Background: in a pallet stacker's mast, a leaf chain turns through 180° over a wheel to lift the carriage. A cable to the forks runs beside one chain. Axial positions are in mm from the plate that carries the wheel's stub.
- Chain: 15.875 pitch, plates 15 high, 22.8 over the pins, centred at 22. Its centre line must run at 55 radius.
- ISO 4347 practice: tread of at least 5 pitches; groove at least 1.05 times the pin length.
- Cable: 7 diameter, centred at 41, moving at the same speed as the chain.
- Two ball bearings, 72 outside and 17 wide, side by side from 8 to 42.
- Bars that keep a slack chain in place have their inner faces at 64.5 radius.
- Load: 7.5 kN in each run of chain, 15 kN in all, at about 1 rad/s.
- 400 a year; little access for service.

With the chain's centre line at 55 mm and plates 15 mm high, the tread has to be 95 mm across. That is 6.0 pitches, above the 5 asked. The chain groove is 26 mm wide, where 1.05 x 22.8 = 23.9 mm is the least.

The cable groove is cut to 51.5 mm radius, which puts the middle of a 7 mm cable at 55 mm as well. Chain and cable then move together and the cable does not rub. Both wheels have this groove, so there is only one part to make.

The flanges reach 58 mm radius, 10.5 mm above the tread and 6.5 mm inside the keeper bars. A 15 mm chain cannot slip through that gap.

It is turned from 42CrMo4 tube. The bore grips the bearings by 0.02 mm between a shoulder and a circlip groove, and 11.5 mm of steel remains under the chain. On a tread about 20 mm wide under the plates, 15 kN is 8 MPa.

The part in build123d (millimetres):

```python
"""Sheave."""

import math
from build123d import *

BEARINGS = {"6204": (20, 47, 14), "NUP204": (20, 47, 14), "6006": (30, 55, 13), "NUP1006": (30, 55, 13), "6207": (35, 72, 17)}  # all C3, since pressed rings take up clearance
CIRCLIPS = {10: (9.6, 1, 1.8), 20: (19, 1.2, 2.6), 30: (28.6, 1.5, 3.5), 35: (33, 1.5, 3.9), 55: (58, 2, 5), 72: (75, 2.5, 6.4)}  # DIN 471 and 472: groove, thickness, width
BORE_FIT = 0.02
COLLAR_H = 8
SHEAVE_R = 55
SHEAVE_Y = 79
CHAIN_Y, SIGNAL_Y, CHAIN_H = SHEAVE_Y + 22, SHEAVE_Y + 41, 15  # leaf chain ISO 4347 LH1044, 5/8 inch pitch, laced 4 x 4, certified to break at no less than 66.7 kN
CHAIN_GROOVE = 26  # between the sheave's flanges, clear of the chain's riveted pins as ISO 4347 asks
CUT = Mode.SUBTRACT


def outline(points):
    """A sketch through corners (x, y), or (x, y, radius) where they are rounded."""
    spots, runs = [Vector(p[0], p[1]) for p in points], []
    for k, p in enumerate(spots):
        u, v = (spots[k - 1] - p).normalized(), (spots[(k + 1) % len(spots)] - p).normalized()
        r, half = points[k][2] if len(points[k]) > 2 else 0, math.radians(u.get_angle(v)) / 2
        runs.append([p + u * (r / math.tan(half)), p + (u + v).normalized() * (r / math.sin(half) - r), p + v * (r / math.tan(half))] if r else [p])
    edges = []
    for last, run in zip(runs[-1:] + runs, runs):
        if (run[0] - last[-1]).length > 1e-6:
            edges.append(Edge.make_line(last[-1], run[0]))
        if len(run) > 1:
            edges.append(Edge.make_three_point_arc(*run))
    face = Face(Wire(edges))
    return face if face.normal_at().Z > 0 else -face


def spun(profile):
    """A half section (radius, z) to revolve about Z."""
    return Plane.XZ * outline(profile)


def sleeve(bore, d, z0, z1):
    return spun([(bore / 2, z0), (d / 2, z0), (d / 2, z1), (bore / 2, z1)])


ROLLER_BEARING = BEARINGS["6207"]


def housing_bore(bearings):
    """The inside of a roller or sheave, from its open end: lead-in, circlip groove, seat and shoulder."""
    r, groove, seat = (ROLLER_BEARING[1] - BORE_FIT) / 2, CIRCLIPS[72][0] / 2, COLLAR_H + bearings * ROLLER_BEARING[2]
    return [(r + 0.5, seat + 5.5), (r, seat + 5), (r, seat + 2.65), (groove, seat + 2.65), (groove, seat), (r, seat), (r, COLLAR_H), (r - 3.5, COLLAR_H), (r - 3.5, COLLAR_H - 2.5)]


inside = housing_bore(2)
r, z0, z1 = SHEAVE_R + 3, inside[-1][1], inside[0][1]
grooves = [(CHAIN_Y - SHEAVE_Y, CHAIN_GROOVE, SHEAVE_R - CHAIN_H / 2), (SIGNAL_Y - SHEAVE_Y, 8, SHEAVE_R - 3.5)]
with BuildPart() as sheave:
    revolve(spun([*inside, (r - 0.5, z0), (r, z0 + 0.5), (r, z1 - 0.5), (r - 0.5, z1)]))
    for z, width, floor in grooves:
        revolve(sleeve(2 * floor, 2 * r + 2, z - width / 2, z + width / 2), mode=CUT)

result = sheave.part
```
